This part collects the current of four positive plates in a battery's end cell and brings it up to the terminal. Heights count from the plates' top edges, and other sizes from the terminal bore's upright axis.

- Plates: four lead lugs, 10 mm wide and 2 mm thick, end at 13.2 mm. Their centres lie 2.8 and 8.45 mm to either side of the axis.
- Plates of the other pole, equally high, pass underneath. Keep 10 mm above them.
- Cell: 26.1 mm long at the lugs, centred on the axis.
- Terminal: a lead bushing comes down from above. Its bore is 11 mm across at 20.2 mm, 8.6 at 22.2 and 7.9 at 35.2. An open cup then widens to 8.6 at 39.2 mm. The joint there must close the bore against acid and gas.
- Current: 310 A for 30 s.
- Sulfuric acid and constant vibration.
- Yearly need: 200,000.

Four lugs and a terminal, all of lead, have to become one conductor. I cast strap and post in one piece of lead alloy, straight onto the lugs, so the metal fuses.

The strap is 25.6 x 14 x 5 mm. Its underside lies 10.2 mm above the other pole's plates, so the lugs reach 3 mm into it and have 2 mm of lead over them. The post stands over the inner lugs, so each half carries only the outer lug's current: 77.5 A / (14 x 5 mm) = 1.1 A/mm².

The post tapers upward from 8.2 mm, which lets it leave its mould and enter the bore. It is narrowest just under the cup, at 7.7 mm: 310 / 46.6 = 6.7 A/mm², for seconds only.

Its tip is burned down until it fills the cup, 4 mm deep and flush with the rim. That weld carries the current and closes the bore. A 0.8 mm fillet eases the post's root against vibration.

The model, in build123d:

```python
"""Positive post, drawn with its tip burned into the terminal's cup; burned=False gives the tip as cast.

The origin lies on the bore's axis at the strap's underside, 10.2 mm above the plates' top edges.
Constants that end in _Z count from the battery's underside.
"""

from math import radians, tan
from build123d import *

LEDGE_Z = 138.5
PLAY = 0.2
DRAFT = 0.5
FLOOR = 2.5
POSITIVE_T = 1.8
NEGATIVE_T = 1.3
POSITIVES = 4
LUG_W = 10
LUG_GRIP = 3
MAT_T = 1.45
MAT_SQUEEZED = 1.05  # by 28%, over the whole height of the plates
FAN = 2 * DRAFT / (2 * POSITIVES + 1)
PLATE_PITCH = POSITIVE_T + NEGATIVE_T + 2 * MAT_SQUEEZED
FOLD_Z = FLOOR + 2 * MAT_T
PLATE_Z = FOLD_Z + POSITIVE_T / 2
POSITIVE_X = [(i - (POSITIVES - 1) / 2) * PLATE_PITCH for i in range(POSITIVES)]
STRAP_Z, STRAP_END, STRAP_W, STRAP_T, CAST_DRAFT = 118.5, 12.8, 14, 5, 1.5
POST_D = 8.2
POST_TIP = 7.6
POST_STOCK = 0.7
LUG_TOP = STRAP_Z + LUG_GRIP - PLATE_Z
BUSH_TOP = 9
CUP_D = 8.6
CUP_H = 4
POST_H = LEDGE_Z + BUSH_TOP - STRAP_Z - STRAP_T  # burned down flush with the cup
THROAT_D = POST_TIP + (POST_D - POST_TIP) * CUP_H / POST_H + PLAY  # the bore under the cup
UP = (Align.CENTER, Align.CENTER, Align.MIN)
DOWN = (Align.CENTER, Align.CENTER, Align.MAX)


def standing(x):
    """The foot of the plate x off its cell's middle: the stack fans out with the cell's draft"""
    return Pos(x, 0, PLATE_Z) * Rot(Y=FAN * 2 * x / PLATE_PITCH)


def upright(x, side):
    """Stands a flat plate there, with its lug in the row of that side."""
    return standing(x) * Rot(Z=90 * side) * Rot(X=90)


def plate_room(thickness, width):
    """The wedge between the two faces of a plate, lying flat"""
    with BuildPart(mode=Mode.PRIVATE) as wedge:
        with BuildSketch(Plane.YZ):
            foot = thickness / 2
            top = foot + LUG_TOP * tan(radians(FAN / 2))
            Polygon((0, -foot), (LUG_TOP, -top), (LUG_TOP, top), (0, foot), align=None)
        extrude(amount=width / 2, both=True)
    return wedge.part


def post_strap(burned=False):
    """Strap of an end cell, with the post that rises through the bushing; its tip melts into the cup"""
    with BuildPart() as strap:
        with BuildSketch():
            RectangleRounded(2 * STRAP_END, STRAP_W, 1.5)
        extrude(amount=STRAP_T, taper=CAST_DRAFT)
        with Locations((0, 0, STRAP_T + POST_H)):
            Cone(POST_D / 2, POST_TIP / 2, POST_H, align=DOWN)
            if burned:
                Cone(THROAT_D / 2, CUP_D / 2, CUP_H, align=DOWN)
            else:
                Cone(POST_TIP / 2, POST_TIP / 2 - PLAY, POST_STOCK, align=UP)
        fillet(strap.edges().filter_by_position(Axis.Z, STRAP_T - PLAY, STRAP_T + PLAY), 0.8)
    return strap.part


casting = post_strap(burned=True)
plates = POSITIVE_X
thickness = POSITIVE_T

lug = plate_room(thickness, LUG_W)
with BuildPart() as strap:
    add(casting)
    with Locations(*[Pos(Z=-STRAP_Z) * upright(x, 1) for x in plates]):
        add(lug, mode=Mode.SUBTRACT)

result = strap.part
```
